- Delivers wash buffer into one well of a microplate. Eight work side by side from one shared gallery and must fill evenly.
- Datum: the lower face of the manifold block. A 1.25 mm hole runs 2.35 mm up from it into the gallery, which is 3.3 mm in diameter.
- With the head lowered, the well's rim is 1.8 mm below the datum and its floor 12.65 mm below. The well is 6.6 mm across; the hole's axis is 1.5 mm off its centre.
- The outlet must lie at least 3 mm below the rim and 4 mm above the floor.
- Nothing may stand up into the gallery.
- Buffer with salt, at no more than 0.5 bar.
- 3,200 a year.

Even filling settles the bore. The eight needles must resist the flow more than the gallery does. With a 0.6 mm bore their areas add up to 2.3 mm², against 8.6 mm² in the gallery, so most of the pressure is lost in the needles and the far ones get their share.

The outside is 1.2 mm, which leaves 0.05 mm in the hole for adhesive. A length of 9 mm ends flush with the gallery's wall and reaches 6.65 mm below the block: 4.85 mm under the rim and 6 mm above the floor.

Salt buffer calls for 316 stainless steel. The needle is cut square from hard-drawn tube, tumbled to clear the burrs from its ends, and passivated.

The part in build123d (millimetres):

```python
"""Fill needle. z = 0 is its end at the gallery, 2.35 above the block's lower face; z runs down to the outlet."""

from build123d import *

FILL = (-1.5, 4, 9, -9)
WASH_NEEDLE_D = 1.2
FILL_WALL = 0.3
ON_END = (Align.CENTER, Align.CENTER, Align.MIN)
d = WASH_NEEDLE_D
wall = FILL_WALL
length = FILL[2]

with BuildPart() as needle:
    Cylinder(d / 2, length, align=ON_END)
    Hole(d / 2 - wall)

result = needle.part
```
